- The slim nose of a 10 µL pipette: it carries the disposable tip and leads air between tip and pump.
- Heights are from its lower end. There it must be 3.1 mm across and widen by 0.07 mm per mm over at least 8 mm. The tip seats 5 mm deep, wedged and airtight.
- A PVDF holder is moulded round it from 84 mm up. The stem ends at 96 mm, where its top face bears on the holder.
- Users push tips on with up to 50 N. Pulling one off takes 15 N.
- An ejector sleeve slides over it, 5 mm down from rest. At rest its bore is 3.9 mm at 6 mm, 4.3 mm at 10 mm and 6.5 mm at 84 mm.
- Air in the passage makes the delivery sensitive to warmth, so keep its volume small.
- It meets sample vapour, ethanol and 20 minutes at 121 °C.
- Make 50,000 a year.

A nose this long and thin has to be metal. With 84 mm free and 3.9 mm across, steel buckles as a free-ended column at about π² × 193,000 × 11.3 / (4 × 84²) = 760 N. A plastic of 2 GPa would do so near 8 N, far below the 50 N push.

Thick-walled tube of stainless 316 is ground to shape and polished. Steel withstands vapour and autoclave, and the ground taper seals in the tip.

- **Taper:** from 3.1 mm it widens by 0.07 mm per mm until it reaches 3.9 mm, 11.4 mm up. That covers the 8 mm asked and stays inside the sleeve.
- **Bore:** 1 mm. Over 96 mm it holds 0.785 × 96 = 75 µL of air; 1.5 mm would hold 170 µL.
- **Grooves:** two, 0.25 mm deep, 4 and 8 mm below the top. The holder's plastic fills them and cannot slip off when a tip is pulled.

CAD program (build123d, mm):

```python
"""Cone stem. Heights are from the foot of the pipette's handle, 107 mm above the stem's lower end."""

from build123d import *

FOOT = 135
CONE_STEM_D = 3.9
BORE_D = 1
CONE_STEM_TOP = -11
TIP_L = 33
NOSE_D = 3.1
NOSE_TAPER = 0.07
TIP_SEAT = 5
NOSE_Z = TIP_L - TIP_SEAT - FOOT
CUT = Mode.SUBTRACT


def outline(*points):
    """A face through corners; a corner given as a list is a run of spline points."""
    runs = [p if isinstance(p, list) else [p] for p in points]
    edges = [Edge.make_spline([Vector(p) for p in run]) for run in runs if len(run) > 1]
    edges += [Edge.make_line(a[-1], b[0]) for a, b in zip(runs, runs[1:] + runs[:1])]
    return Face(Wire(edges))


def turn(*points, x=0, mode=Mode.ADD):
    """Revolves an outline of (radius, height) about an upright axis."""
    return revolve(Pos(x, 0) * (Plane.XZ * outline(*points)), Axis((x, 0, 0), (0, 0, 1)), mode=mode)


def rise(face, z0, z1, taper=0, mode=Mode.ADD):
    """Extrudes a plan from one height to another."""
    return extrude(Pos(0, 0, z0) * face, abs(z1 - z0), (0, 0, z1 - z0), taper=taper, mode=mode)


def disc(r):
    return Face(Wire.make_circle(r))


CONE_STEM = ((0, NOSE_Z), (NOSE_D / 2, NOSE_Z), (CONE_STEM_D / 2, NOSE_Z + (CONE_STEM_D - NOSE_D) / NOSE_TAPER),
             *[(CONE_STEM_D / 2 - cut, CONE_STEM_TOP - groove + z) for groove in (8, 4)  # anchors for the holder
               for cut, z in ((0, -0.8), (0.25, -0.5), (0.25, 0.5), (0, 0.8))],
             (CONE_STEM_D / 2, CONE_STEM_TOP), (0, CONE_STEM_TOP))

with BuildPart() as stem:
    turn(*CONE_STEM)
    rise(disc(BORE_D / 2), NOSE_Z, CONE_STEM_TOP, mode=CUT)

result = stem.part
```
